This upright stands at the end of a half-drum that guards a pair of rotors. It joins the drum's top and bottom rings and fastens the half-drum to the craft. Datum: the upright's axis, at mid-height.

- The rings are 20 mm aluminium tubes, centred 226 mm above and below. Where they cross the axis they run 4.6 degrees off the direction of the bolts. Both joints are welded.
- An 18 mm tube enters each ring at the same point, from the drum's inner side.
- A 60 mm wide post stands beside the upright, its face 9 mm from the axis. A slot with a 6 mm wide mouth runs along that face, centred on the bolts. Between −30 and +30 mm a beam takes the post's place, its solid face flush with the post's. M6 bolts pass square through post and upright at ±61 and ±187 mm, and through a matching upright beyond.

The bolts are set to 1 N m. A hard landing puts about 50 N along the upright. Thirty-two a year.

The post's face is 9 mm from the axis, but its slot lies right under the 18 mm round tube. As drawn, the tube misses the slot's edges by 9 − √(9² − 3²) = 0.5 mm, and the bolts bend it between its welds. It cannot move nearer, because it already touches the beam. So each bolt needs a sleeve through the post, 60 mm long, 10 mm outside and 7 mm inside: its ends lie flush with the post's faces, and the tube rests on it. The post's holes must grow to 10.2 mm for the sleeves; the upright's stay as they are. I use 6063-T6, which welds to the rings.

The landing load is small; the bolts decide the wall. At 1 N m an M6 bolt pulls about 830 N across a hollow tube, so I make the wall 1.5 mm.

Each end is notched to the 20 mm ring, with the notch turned 4.6 degrees to follow it. The neighbouring tube enters the ring from the inner side, so the ends are sawn at 15 degrees, shorter on that side. They finish at least 1 mm clear of it, and the weld can reach.

Welding moves thin tube. The four 6.6 mm holes are therefore drilled after welding, in line through both halves of the drum.

The part in OpenSCAD (millimetres):

```openscad
// End upright, lying along X with its middle at the origin; +Y follows the bolts, +Z points to the drum's inner side.

$fn = 96;

eps = 0.01;
BEAM = 60;
POST_BOLTS = [31, 157];
RING_R = 485;
RING_Z = 226;
RING_D = 20;
TUBE_D = 18;
BOLTED_WALL = 1.5;
COPE_PLAY = 0.25;  // the notcher's oversize
NODE_MITRE = 15;  // uprights that share a node with a spoke or chord
NODE_HORN = 8;
CHORD_X = (BEAM + TUBE_D) / 2;
CHORD_SKEW = asin(CHORD_X / RING_R);
CAGE_BOLTS = [for (s = [-1, 1], z = POST_BOLTS) s * (BEAM / 2 + z)];
CLEAR = 6.6;  // M6 clearance holes

module tube() {
    rotate([0, 90, 0])
        difference() {
            cylinder(d = TUBE_D, h = 2 * RING_Z, center = true);
            cylinder(d = TUBE_D - 2 * BOLTED_WALL, h = 2 * RING_Z + 2 * eps, center = true);
        }
}

// Space between the two sawn ends, longer on the -Z side
module sawn() {
    x = RING_Z - NODE_HORN;
    dx = TUBE_D * tan(NODE_MITRE);
    rotate([90, 0, 0])
        linear_extrude(height = 2 * TUBE_D, center = true)
            polygon([
                [-x - dx, -TUBE_D],
                [x + dx, -TUBE_D],
                [x - dx, TUBE_D],
                [-x + dx, TUBE_D]
            ]);
}

difference() {
    intersection() {
        tube();
        sawn();
    }

    // Notches for the rings
    for (s = [-1, 1])
        translate([s * RING_Z, 0, 0])
            rotate([CHORD_SKEW - 90, 0, 0])
                cylinder(d = RING_D + COPE_PLAY, h = 4 * TUBE_D, center = true);

    // Bolt holes
    for (x = CAGE_BOLTS)
        translate([x, 0, 0])
            rotate([90, 0, 0])
                cylinder(d = CLEAR, h = 2 * TUBE_D, center = true);
}
```
